A thumb nut on an M3 screw pulls on the leg of a compass, but the screw tilts as the leg swings: 11° one way and 22° the other from square. Your piece goes loose on the screw between the nut and the leg, so that the nut always bears flat.

Datum: the centre of tilt, on the screw's axis, 1 mm outside the leg's flat face. The leg has a spherical seat of 2.51 mm radius about that point. A 3.3 mm wide slot for the screw opens through the middle of the seat.

The nut's bearing face is 5.5 mm across. Its rim is 9.7 mm across and starts 0.55 mm behind that face. Fingers need 2.5 mm between rim and leg at full tilt.

Load is 33 N, the leg is soft metal, and hands are sweaty. Quantity 30,000 a year.

A ball nose in the round seat lets the piece tilt with the screw while the nut stays square to it. The nose has a radius of 2.5 mm and is cut off 1.75 mm below its centre. There it is 3.6 mm across, so a narrow land remains round the 3.1 mm bore instead of a knife edge. The bore slides over the M3 thread with 0.1 mm to spare.

The body widens as a cone from 5 to 6.4 mm. Its back face is 6.0 mm across, enough for the nut's 5.5 mm.

Finger room sets the length. With the back face 3.8 mm from the centre of tilt, the nut's rim stands 1 + 4.35 × cos 22° − 4.87 × sin 22° = 3.2 mm off the leg at full tilt.

It is a plain turned shape, so it comes from free-cutting bar, 11SMnPb30, with 5 µm of zinc against sweat.

The model, in CadQuery:

```python
"""Cone collar. Along z from the centre of its round nose."""

from math import asin, cos, sin, sqrt
import cadquery as cq

COLLAR_D, COLLAR_L, COLLAR_CHAMFER = 6.4, 3.8, 0.2
NOSE_R, NOSE_L, COLLAR_BORE = 2.5, 1.75, 3.1

r, c, bore = COLLAR_D / 2, COLLAR_CHAMFER, COLLAR_BORE / 2
mid = asin(NOSE_L / NOSE_R) / 2  # half the angle of the nose's arc

collar = (
    cq.Workplane("XZ")
    .moveTo(sqrt(NOSE_R**2 - NOSE_L**2), -NOSE_L)
    .threePointArc((NOSE_R * cos(mid), -NOSE_R * sin(mid)), (NOSE_R, 0))
    .lineTo(r, COLLAR_L - c)
    .lineTo(r - c, COLLAR_L)
    .lineTo(bore, COLLAR_L)
    .lineTo(bore, -NOSE_L)
    .close()
    .revolve(360, (0, 0, 0), (0, 1, 0))
)

result = collar
```
